This is the vacuum box of a carton gripper that lifts 25 kg. Heights count from its underside, to which a foam pad of 378 x 248 mm is glued. The pad has 43 cells of 24 mm in five rows 44 mm apart, nine and eight in turn at 40 mm pitch. Each cell needs a valve with a loose 5 mm ball, which shuts upward against a 3 mm hole in a 1.5 mm plate lying on the box's floor. That plate is held by six M3 screws at 0 and ±150 mm along and ±66 mm across. A lid of 380 x 250 mm closes the top with twelve M4 screws, 6 mm inside its edge, eight at ±55 and ±165 mm along, four at ±55 mm across. An ejector hangs from the lid down to 11 mm. 200 a year, in dusty air.

Sealing faces on both sides and 43 small valves call for flat, stable stock, so the box is milled from 6061-T6 plate, 380 x 250 x 25 mm.

The floor is 8 mm thick. With the valve plate on it the stack reaches 9.5 mm, 1.5 mm under the ejector. Each ball lies in a pocket 6.5 mm wide and 6.5 mm deep, so it has 2 mm of travel to its seat, as it enters the hole by 0.5 mm, and 1.5 mm of metal below. The 3 mm inlet through that metal is 1.6 mm off centre. The ball cannot centre itself on it and so never shuts it, and the carton is let go at once.

The walls are 12 mm thick, which leaves 4 mm of metal each side of the M4 threads. These are blind and 10 mm deep. Inner corners have a 12 mm radius, so a stout cutter can clear the cavity.

CAD program (CadQuery, mm):

```python
"""Gripper chamber. A ball lies in each pocket, and shuts it if no carton covers its hole."""

import cadquery as cq

GRIPPER_L = 380
GRIPPER_W = 250
CHAMBER_H = 25
CHAMBER_WALL = 12
CHAMBER_FLOOR = 8
CHAMBER_R = 12
VALVE_PITCH = 40
VALVE_POCKET = 6.5
VALVE_DEPTH = 6.5
VALVE_INLET, INLET_ASIDE = 3, 1.6  # off the middle, so that the ball cannot shut it and the carton is let go at once
VALVES_AT = [((i - (8 - j % 2) / 2) * VALVE_PITCH, (j - 2) * VALVE_PITCH * 1.1) for j in range(5) for i in range(9 - j % 2)]
PITCH = {2.5: 0.45, 3: 0.5, 4: 0.7, 5: 0.8, 6: 1, 8: 1.25, 10: 1.5, 12: 1.75, 16: 2}


def tap(work, plane, points, d, depth):
    """Equal blind tapped holes. Each has its thread's diameter; the drill goes on below the thread."""
    pitch = PITCH[d]
    return work.copyWorkplane(plane).pushPoints(points).cboreHole(d - pitch, d, depth, depth + 2 * pitch)


LID_SCREWS = [(x, side * (GRIPPER_W - CHAMBER_WALL) / 2) for x in (-165, -55, 55, 165) for side in (1, -1)] + [(side * (GRIPPER_L - CHAMBER_WALL) / 2, y) for y in (-55, 55) for side in (1, -1)]
VALVE_PLATE_SCREWS = [(x, y) for x in (-150, 0, 150) for y in (-66, 66)]

floor = cq.Workplane("XY", origin=(0, 0, CHAMBER_FLOOR))
rim = cq.Workplane("XY", origin=(0, 0, CHAMBER_H))

cavity = (
    floor.rect(GRIPPER_L - 2 * CHAMBER_WALL, GRIPPER_W - 2 * CHAMBER_WALL)
    .extrude(CHAMBER_H)
    .edges("|Z")
    .fillet(CHAMBER_R)
)

chamber = (
    cq.Workplane("XY")
    .rect(GRIPPER_L, GRIPPER_W)
    .extrude(CHAMBER_H)
    .edges("|Z")
    .fillet(5)
    .cut(cavity)
)

chamber = (
    chamber.copyWorkplane(floor)
    .pushPoints([(x + INLET_ASIDE, y) for x, y in VALVES_AT])
    .hole(VALVE_INLET)
)
chamber = chamber.copyWorkplane(floor).pushPoints(VALVES_AT).hole(VALVE_POCKET, VALVE_DEPTH)
chamber = tap(chamber, rim, LID_SCREWS, 4, 10)
chamber = tap(chamber, floor, VALVE_PLATE_SCREWS, 3, 5.5)

result = chamber
```
